A magnet bar stands still inside a rotating, water-filled tube, and its end pin needs a bearing there.

The bearing sits in a steel socket, 40 mm in diameter and 30 mm deep. Measure from the socket's floor, which is a ledge round a 36 mm recess. At its mouth the socket widens in a 30° funnel.

The pin is 25 mm in diameter with a 1 mm chamfer. Cold, it ends 2 ± 2 mm short of the floor; hot, the socket moves 3 mm further away. The pin may arrive 13 mm off axis and must find its way in without help.

It bears with 300 N while the socket turns at 10 rpm, in water between 20 and 80 °C. No grease is allowed, and no magnetic material. The bearing must stay put in its socket without extra parts. Quantity: 400 a year.

With water as the only lubricant, I choose PEEK: it runs without grease, stands 80 °C water and is non-magnetic. It is turned from rod.

The outside is 40.1 mm, a 0.1 mm press fit that holds it without other parts. A 20° taper, 1.2 mm long, starts it into the socket. The bore is cut to 25.4 mm; pressing closes it by about 0.1 mm, leaving 0.3 mm of play on the pin.

The mouth continues the socket's 30° funnel, from 39.6 mm down to the bore over 12.3 mm. The bush's rim makes a step of (40.1 - 39.6) / 2 = 0.25 mm inside the socket's edge, which the pin's 1 mm chamfer rides over. The pin slides down the funnel on the rear edge of its chamfer and so clears a step of only 1 - 1 × tan 30° = 0.42 mm; a 39 mm mouth would leave a rim of 0.55 mm, which catches the pin's end by 0.13 mm. A rim only 0.25 mm wide is too thin to press on, so the bush is pressed in with a cone that bears in its mouth.

This leaves 17.7 mm of straight bore. At worst, hot and with the shortest pin, 9.7 mm of it carries load: 300 / (25 × 9.7) = 1.2 MPa, at a rubbing speed of 0.013 m/s. Both are light for PEEK; wear life is to be tested.

The model, in build123d:

```python
"""Magnet bar bush. Z = 0 is its mouth; the end at Z = 30 rests on the socket's floor."""

from math import radians, tan
from build123d import *

LEAD_ANGLE = 20  # taper that starts the bush into the socket
FUNNEL_ANGLE = 30  # to the axis; the socket's funnel, 55 wide at its mouth, and the bush lead the pin in from up to 15 off the axis
SOCKET_D = 40
BUSH_D = SOCKET_D + 0.1
PIN_D = 25  # end pin of the magnet bar
BUSH_BORE = PIN_D + 0.4  # closes to 0.3 of play when pressed in, and to 0.2 when hot
BUSH_MOUTH = 39.6  # leaves a rim 0.25 wide; the pin's chamfer rides over 0.42 at most
BUSH_L = 30
BUSH_LEAD = 1.2
LEAD_SLOPE = tan(radians(LEAD_ANGLE))
FUNNEL_SLOPE = tan(radians(FUNNEL_ANGLE))
MOUTH_L = (BUSH_MOUTH - BUSH_BORE) / 2 / FUNNEL_SLOPE
UP = (Align.CENTER, Align.CENTER, Align.MIN)
DOWN = (Align.CENTER, Align.CENTER, Align.MAX)

with BuildPart() as bush:
    Cylinder(BUSH_D / 2, BUSH_L - BUSH_LEAD, align=UP)
    with Locations((0, 0, BUSH_L)):
        Cone(BUSH_D / 2, BUSH_D / 2 - BUSH_LEAD * LEAD_SLOPE, BUSH_LEAD, align=DOWN)
    Hole(BUSH_BORE / 2)
    Cone(BUSH_MOUTH / 2, BUSH_BORE / 2, MOUTH_L, align=UP, mode=Mode.SUBTRACT)

result = bush.part
```
